A long ceramic ferrule floats inside a fibre-optic attenuator, and needs a carrier that holds it, limits its travel and stops it turning. All distances run back from the ferrule's front tip, with the carrier fully forward.

- Ferrule: 1.2485 to 1.2495 mm across, 16.7 long. The carrier's front face sits at 4.95 and must never slip along it.
- Front seat: a 60° cone, opening from 2.22 mm across at 5.40 to 3.0 mm at 6.08.
- Behind the seat: a hexagonal pocket, 2.65 mm across flats.
- Rear stop: a ring face at 9.30, bore 2.1 mm behind it. Travel to the stop is 0.85 mm.
- Alignment sleeve on the ferrule, 1.62 mm outside, 1.25 inside: its front end must be stopped at about 13.1.
- Axial load up to 6 N; 0.14 W of heat to pass on; −40 to +75 °C.
- Quantity: 300,000 a year.

Hexagon bar of 2.5 mm across flats already has the shape that the pocket needs. The hub is turned from it in free-cutting brass, with no flats to mill, and nickel-plated. Brass also leads the heat away.

The flange is 3.5 mm long, so its rear face lies 0.85 mm ahead of the stop. Its front is a cone of the seat's angle, 1.7 mm across at the tip, which centres the hub when it is forward.

Only the flange grips the ferrule. Its bore is reamed to 1.23 mm, 0.019 mm under the nominal ferrule. Behind it the bore opens to 1.35 mm, which keeps the press length short and guides the ferrule in, helped by a 0.1 mm chamfer.

The stem, 2.0 mm across, runs free in the 2.1 mm bore. It ends at 13.05, where its ring face stops the sleeve.

The model, in CadQuery:

```python
"""Hub. Front face at z = 0"""

from math import cos, radians, tan
import cadquery as cq

HUB_L, HUB_D, HUB_TIP, HUB_CONE, HUB_CHAMFER = 8.1, 2, 1.7, 30, 0.1
HUB_BORE, HUB_RELIEF = 1.23, 1.35  # the flange grips the ferrule; the stem only guides it in and stops the sleeve
FLANGE_L = 3.5
FLANGE_AF = 2.5
FLANGE_D = FLANGE_AF / cos(radians(30))

cone_l = (FLANGE_D - HUB_TIP) / 2 / tan(radians(HUB_CONE))
hub = (
    cq.Workplane("XZ")
    .polyline([
        (HUB_BORE / 2, 0), (HUB_TIP / 2, 0), (FLANGE_D / 2, -cone_l), (FLANGE_D / 2, -FLANGE_L), (HUB_D / 2, -FLANGE_L),
        (HUB_D / 2, -HUB_L), (HUB_RELIEF / 2, -HUB_L), (HUB_RELIEF / 2, -FLANGE_L), (HUB_BORE / 2, -FLANGE_L),
    ])
    .close()
    .revolve(360, (0, 0, 0), (0, 1, 0))
    .intersect(cq.Workplane("XY").polygon(6, FLANGE_D).extrude(-HUB_L))
    .faces("<Z")
    .edges(cq.selectors.RadiusNthSelector(0))
    .chamfer(HUB_CHAMFER)
)

result = hub
```
